All of an arm's leads enter through one window in the back of its cast base, and this part closes it and carries the connections. From the window's centre, the opening is 380 wide and 110 high, inside a recess of 430 x 160 mm. Four M6 tapped holes lie at ±200 and ±65.

It has to carry two bulkhead connectors, each with a 112 x 35 cut-out and four M4 screws at 130 x 32. There are also four push-buttons and a key switch, all with M16 necks, and a circuit board of 110 x 80 mm on the inside, held at 100 x 70 by M3 standoffs. Nobody can reach behind it once it's on. Expect plugs to be pushed and pulled by hand. 40 a year.

Everything mounts on one flat face, so this is a laser-cut plate of S235, 420 x 150 x 5 mm with 8 mm corners. That leaves 5 mm all round in the recess.

The connectors sit one above the other on the left, at -115 and ±28. The buttons and key switch take the middle, and the board lies behind the right half, centred at +115. All of it stays inside the 380 x 110 opening.

The 5 mm thickness comes from the threads. The connectors' M4 screws get seven turns in the plate itself, and the standoffs' M3 threads ten, so neither needs nuts behind. The switches pass through 16.3 mm holes, and four 7 mm holes take the M6 screws.

CAD program (build123d, mm):

```python
"""Connector plate, drawn as seen from outside, with its outer face at z = 5. The base holds it turned by 180 degrees: +y points down, and the connectors are then on the right."""

import math
from collections import namedtuple
from build123d import *

Holes = namedtuple("Holes", "plane points d depth tapped through head", defaults=(False, False, None))  # head: a counterbore, (d, depth)
X, Y, Z = Vector(1, 0, 0), Vector(0, 1, 0), Vector(0, 0, 1)


def facing(way, x=0, y=0, z=0):
    """The plane through a point that looks along way."""
    return Plane((x, y, z), x_dir=Y if abs(way.X) > 0.9 else X - way * way.X, z_dir=way)


def grid_of(across, along, x=0, y=0):
    return [(x + a * across / 2, y + b * along / 2) for a, b in ((1, 1), (-1, 1), (-1, -1), (1, -1))]


PITCH = {3: 0.5, 4: 0.7, 5: 0.8, 6: 1, 8: 1.25, 10: 1.5, 12: 1.75, 16: 2, 20: 2.5, 24: 3}
DRILL_POINT = 140
EDGE_BREAK = 0.3  # x 45 degrees, dressed by hand on the cut edges that stay open to the hand
BASE_REAR = -750
PANEL, PANEL_W, PANEL_H, PANEL_T = facing(-X, BASE_REAR + 14, 0, 130), 420, 150, 5  # connector plate
PANEL_TAPS = Holes(PANEL, grid_of(PANEL_W - 20, PANEL_H - 20), 6, 13, True)
SOCKETS, SOCKET_CUT, SOCKET_SCREWS = [(-115, 28), (-115, -28)], (112, 35), (130, 32)  # heavy-duty size 24B
BUTTONS, KEY_SWITCH, BUTTON_D = grid_of(34, 36, 0, 20), (0, -38), 16
BOARD_AT = (115, 0)
BOARD_W = 110
BOARD_H = 80
SOCKET_TAPS = Holes(facing(Z, z=PANEL_T), [p for at in SOCKETS for p in grid_of(*SOCKET_SCREWS, *at)], 4, PANEL_T, True, True)
STANDOFF_TAPS = Holes(facing(Z, z=PANEL_T), grid_of(BOARD_W - 10, BOARD_H - 10, *BOARD_AT), 3, PANEL_T, True, True)


def turned(profile):
    """A solid of revolution about z, from its section in (diameter, z)."""
    with BuildPart() as body:
        with BuildSketch(Plane.XZ):
            Polygon(*[(d / 2, z) for d, z in profile], align=None)
        revolve(axis=Axis.Z)
    return body.part


def drill(*patterns):
    """Drills, taps and counterbores patterns of holes in the part that is being built."""
    for holes in patterns:
        d, depth = holes.d, holes.depth
        section = [(0, 1), (holes.head[0], 1), (holes.head[0], -holes.head[1]), (d, -holes.head[1])] if holes.head else [(0, 1), (d, 1)]
        if holes.through:
            section += [(d, -depth - 1), (0, -depth - 1)]
        else:
            section += [(d, -depth)]
            if holes.tapped:
                d, depth = d - PITCH[d], depth + 3 * PITCH[d]
                section += [(d, -holes.depth), (d, -depth)]
            section += [(0, -depth - d / 2 / math.tan(math.radians(DRILL_POINT / 2)))]
        tool = turned(section)
        with Locations(holes.plane), Locations(*holes.points):
            add(tool, mode=Mode.SUBTRACT)


def plate(flat, thickness, *patterns, centred=False, dressed=False):
    with BuildPart() as piece:
        extrude(flat, thickness / 2 if centred else thickness, dir=Z, both=centred)
        if dressed:
            chamfer([edge for face in piece.faces().filter_by(Plane.XY) for edge in face.outer_wire().edges()], EDGE_BREAK)
        drill(*patterns)
    return piece.part


def connector_plate_flat():
    with BuildSketch() as flat:
        RectangleRounded(PANEL_W, PANEL_H, 8)
        with Locations(*SOCKETS):
            RectangleRounded(*SOCKET_CUT, 3, mode=Mode.SUBTRACT)
        with Locations(*BUTTONS, KEY_SWITCH):
            Circle(BUTTON_D / 2 + 0.15, mode=Mode.SUBTRACT)
        with Locations(*PANEL_TAPS.points):
            Circle(3.5, mode=Mode.SUBTRACT)
    return flat.face()


result = plate(connector_plate_flat(), PANEL_T, SOCKET_TAPS, STANDOFF_TAPS)
```
